Four times in each robot, a levelling rod's eye hangs beside an iron boss, on a pin that is held at one end only. One pin should serve all four places: 4,800 a year.

Distances from the boss's face, outward:
- 0–4 mm: plastic thrust washer, bore 40.2
- 5–12 mm: lip seal for a 40 mm shaft
- 13–33 mm: spherical roller bearing, 30 mm bore, 62 outside
- 47 mm: inside of the eye's cap

The bosses are at least 70 mm across and 36 mm deep. The rod is hung over the bare face first, and the pin then goes in through the eye's open side, which is 52 mm wide at its narrowest. The rod's force reaches 8 kN and changes direction in every cycle. The joint must not work loose.

8 kN act in the middle of the bearing, 23 mm from the boss, and bend the pin with 184 N m. At the face it is 30 mm thick, so the stress is 184,000 / 2,650 = 69 MPa. Tempered 42CrMo4 carries that for good, and also the tightening.

A 30 mm pilot, 9 long, locates the pin. Behind it an M24 × 1.5 thread, 24 long, brings the root to 36 mm, which even the thinnest boss can hold. A 40 mm collar, 13 long, does three things: it seats on the boss, runs in washer and seal, and is the bearing's shoulder. It passes the eye's 52 mm opening.

Outside the 30 mm seat, an M30 × 1.5 thread takes a lock nut. The end lies 5 mm inside the cap. Tightening to 400 N m through a 17 mm hexagon socket pulls with some 80 kN, far more than the rod can pry open. The pin is turned from bar. The bearing seat is ground, and so is the collar, without a spiral lay, because the seal's lip runs on it.

CAD program (FreeCAD, mm):

```python
"""Rod pin."""

import math

import FreeCAD as App
import Part
from FreeCAD import Vector

SLIP = 0.04
UP = Vector(0, 0, 1)
RELIEF = 2.4  # under a thread's diameter
ROOT = 24  # the thread by which shafts and pins are screwed in, ROOT long


def pin_root(pilot, deep, d=ROOT):
    return [(d, -deep - 3 - ROOT, -deep - 3), (d - RELIEF, -deep - 3, -deep), (pilot - SLIP, -deep, 0)]


ROD_PIN = pin_root(30, 9) + [(40, 0, 13), (30.02, 13, 29.5), (30 - RELIEF, 29.5, 32.5), (30, 32.5, 42)]
CHAMFER = 1
KEYS = {ROOT: (17, 14)}  # hexagon sockets, across flats and deep, by which the roots are tightened to 400 N m


def key_pilot(steps):
    """The hole that a shaft's hexagon socket is broached in, with room for the chips."""
    flats, deep = KEYS[steps[0][0]]
    d, depth = flats + 0.5, deep + 3
    point = 0.3 * d
    floor = steps[-1][2] - depth
    drill = Part.makeCylinder(d / 2, depth, Vector(0, 0, floor))
    tip = Part.makeCone(0, d / 2, point, Vector(0, 0, floor - point))
    return drill.fuse(tip).removeSplitter()


def shaft_profile(steps):
    """Half the section of a stepped shaft, each shoulder and end chamfered."""
    profile = [(0, steps[0][1])]
    for k, (d, start, end) in enumerate(steps):
        before, after = steps[k - 1][0] if k else 0, steps[k + 1][0] if k + 1 < len(steps) else 0
        profile += [(d / 2 - CHAMFER, start), (d / 2, start + CHAMFER)] if before < d - CHAMFER else [(d / 2, start)]
        profile += [(d / 2, end - CHAMFER), (d / 2 - CHAMFER, end)] if after < d - CHAMFER else [(d / 2, end)]
    return profile + [(0, steps[-1][2])]


def lathed(profile):
    points = [Vector(r, 0, z) for r, z in profile]
    face = Part.Face(Part.makePolygon(points + points[:1]))
    return face.revolve(Vector(0, 0, 0), UP, 360)


def hexagon(flats, start, end):
    r = flats / 2 / math.cos(math.radians(30))
    corners = [Vector(r * math.cos(math.radians(a)), r * math.sin(math.radians(a)), start) for a in range(0, 360, 60)]
    return Part.Face(Part.makePolygon(corners + corners[:1])).extrude(UP * (end - start))


steps = ROD_PIN

(flats, deep), end = KEYS[steps[0][0]], steps[-1][2]
shaft = lathed(shaft_profile(steps)).cut(key_pilot(steps))
shaft = shaft.cut(hexagon(flats, end - deep, end))

result = shaft.removeSplitter()
Part.show(result)
```
